Cover for the access opening in a robot's control cabinet, hinged at one side and carrying the emergency stop button.

Measure y from the cabinet's front edge and z from its floor. The flat steel face around the opening is 385 × 307 mm; the opening runs from y 35 to 353 and z 35 to 270. Hinge pins stand at y 360, and their leaves take M4 screws at y 347, z 62.5, 86.5, 218.5 and 242.5. On the free side the face has M4 threads at y 22.5, z 30, 152.5 and 275.

The button, a standard 22 mm type, goes at y 85, z 215 and gets slapped by hand. The door needs its own earth connection. Indoors, some dust; opened only for service. 400 a year.

A flat sheet is enough, because the face around the opening supports it. I cut it from 2 mm DC01, 348 × 269 mm. It overlaps the opening by 23 mm on the free side, 17 mm above and below, and 7 mm at the hinges. There are no bends to make or to line up.

The button sits 62.5 mm from the line of closing screws, so a slap goes into the frame rather than bowing the middle of the sheet.

Screw holes on the free side are 5.2 mm for M4, to absorb scatter between door and welded cabinet. Four 5.4 mm holes take clinched nuts for the hinges, since 2 mm is too thin to tap. A 5 mm hole holds the earth stud, and 22.5 mm suits the button. Powder coat finishes it. Without a gasket it keeps out only coarse dust.

The part in FreeCAD (millimetres):

```python
"""Cabinet door."""

import FreeCAD as App
import Part
from FreeCAD import Vector


def grid(us, vs):
    return [(u, v) for u in us for v in vs]


def pair(half, middle=0):
    return (middle - half, middle + half)


COVER_HOLE = 5.2
CLINCH_HOLE = 5.4
CABINET_H = 305
CABINET_T = 2
DOOR_SCREWS = grid([22.5], (30, CABINET_H / 2, CABINET_H - 30))
HINGE_Y = 360
HINGE_ZS = pair(78, CABINET_H / 2)
HINGE_SCREWS = grid([13], pair(12))
STOP_BUTTON_AT = (85, 215)
DOOR_EARTH = (300, 215)


def holes(spots, across, depth):
    """Cylinders along +X from the face at x = 0, at spots (y, z)."""
    return [Part.makeCylinder(across / 2, depth, Vector(0, y, z), Vector(1, 0, 0)) for y, z in spots]


DOOR_HINGE_SCREWS = [(HINGE_Y - y, middle + z) for middle in HINGE_ZS for y, z in HINGE_SCREWS]

door = Part.makeBox(CABINET_T, HINGE_Y - 12, CABINET_H - 18 - 18, Vector(0, 12, 18))
corners = [e for e in door.Edges if e.BoundBox.XLength > CABINET_T / 2]
door = door.makeFillet(5, corners)
door = door.cut(
    holes(DOOR_SCREWS, COVER_HOLE, CABINET_T)
    + holes(DOOR_HINGE_SCREWS, CLINCH_HOLE, CABINET_T)
    + holes([DOOR_EARTH], 5, CABINET_T)
    + holes([STOP_BUTTON_AT], 22.5, CABINET_T)  # IEC 60947-5-1, size 22
)

result = door
Part.show(result)
```
